- Joins the pitching block of a robot's wrist to the reducer that turns the tool.
- Datum: wrist centre; z along the tool's axis toward the tool, y along the pitch axis.
- Block: face at z = 37 with a 57 mm spigot behind it, 7.5 mm long; four M3 threads at x = ±16.5, y = ±18.5.
- Reducer: 40 mm body, with a 64 mm flange that bears at z = 53; four M3 at x = ±22, y = ±15. Peak torque 8.3 N m.
- The tool flange beyond is 70 mm across, and the collar should not stand outside it.
- The wrist pitches ±120° between two cheeks whose inner faces are at y = ±24. Their ends are round, 34 mm in radius about the pitch axis, and they run back no higher than that.
- Visible, indoors; 1,200 a year.

A plain ring of 70 mm would strike the cheeks, since it is wider than the gap between them. At 120° the cheek's edge lies 30° from square to the tool's axis. So outside y = ±23 I cut the collar back to a gable: two slopes of 30° that meet at z = 40. They pass 34.7 mm from the pitch axis, about half a millimetre clear of the cheeks.

Between the cheeks the full ring remains, with a 7 mm skirt over the block's spigot to centre it. The bore of 40 mm takes the reducer.

The screws into the block must vanish under the reducer's flange, so their heads sink 6.5 mm deep and clamp 9.5 mm of metal. The reducer's own threads sit beside them with about 2 mm of wall between.

It is turned from 6061 tube, then drilled and milled.

The part in FreeCAD (millimetres):

```python
"""Wrist collar."""

import math
import FreeCAD as App
import Part
from FreeCAD import Vector

Z = Vector(0, 0, 1)
STOCK = 2
LEAD_IN = 0.5
PITCH = {3: 0.5}


def corners(a, b):
    return [(a, b), (-a, b), (-a, -b), (a, -b)]


REDUCER_BODY, REDUCER_HOLES = 40, corners(22, 15)
WRIST_HALF = 23
WRIST_FOOT = 37
COLLAR_END, COLLAR_PILOT, COLLAR_HOLES, COLLAR_WEB = 53, (57, 7), corners(16.5, 18.5), 9.5
COLLAR_GABLE = [(-20, COLLAR_END), (-20, 51.5), (0, 40), (20, 51.5), (20, COLLAR_END)]
TOOL_D = 70


def slope(depth, angle):
    return depth * math.tan(math.radians(angle))


def face(points):
    """A face in the xz plane from its corners (x, z)."""
    points = [Vector(x, 0, z) for x, z in points]
    return Part.Face(Part.makePolygon(points + points[:1]))


def turned(profile):
    """A solid of revolution about z from its corners (diameter, z)."""
    return face([(d / 2, z) for d, z in profile]).revolve(Vector(0, 0, 0), Z, 360)


def machine(part, rows, z):
    """Cuts rows of holes into the part, down from height z."""
    cutters = []
    for kind, d, depth, spots in rows:
        if kind == "room":
            profile = [(0, STOCK + 1), (d, STOCK + 1), (d, -depth), (0, -depth)]
        elif kind == "tap":
            core, deep = d - PITCH[d], depth + 2 * PITCH[d]
            profile = [(0, 1), (d, 1), (d, -depth), (core, -depth), (core, -deep), (0, -deep - slope(core / 2, 31))]
        else:
            profile = [(0, 1), (d, 1), (d, -depth), (0, -depth - slope(d / 2, 31))]
        cutter = turned(profile)
        cutters += [cutter.translated(Vector(x, y, z)) for x, y in spots]
    return part.cut(cutters)


def stepped(*steps, edge=LEAD_IN):
    """Corners of a shaft (or, with edge < 0, a bore) from steps (diameter, from, to), chamfered at both ends."""
    points = [(d, z) for d, *ends in steps for z in ends]
    (d0, z0), (d1, z1) = points[0], points[-1]
    return [(d0 - 2 * edge, z0), (d0, z0 + abs(edge)), *points[1:-1], (d1, z1 - abs(edge)), (d1 - 2 * edge, z1)]


# z from the pitch axis toward the tool
outside = stepped((TOOL_D, WRIST_FOOT - COLLAR_PILOT[1], COLLAR_END))
inside = stepped((COLLAR_PILOT[0], WRIST_FOOT - COLLAR_PILOT[1], WRIST_FOOT), (REDUCER_BODY, WRIST_FOOT, COLLAR_END), edge=-0.3)
holes = [
    ("drill", 3.4, COLLAR_END - WRIST_FOOT + 1, COLLAR_HOLES),
    ("room", 6, COLLAR_END - WRIST_FOOT - COLLAR_WEB, COLLAR_HOLES),
    ("tap", 3, 8, REDUCER_HOLES),
]
collar = machine(turned(outside + inside[::-1]), holes, COLLAR_END)

gable = face(COLLAR_GABLE).translated(Vector(0, -TOOL_D, 0)).extrude(Vector(0, 2 * TOOL_D, 0))
block = Part.makeBox(2 * TOOL_D, 2 * WRIST_HALF, COLLAR_END, Vector(-TOOL_D, -WRIST_HALF, 0))
envelope = block.fuse(gable).removeSplitter()

result = collar.common(envelope).removeSplitter()
Part.show(result)
```
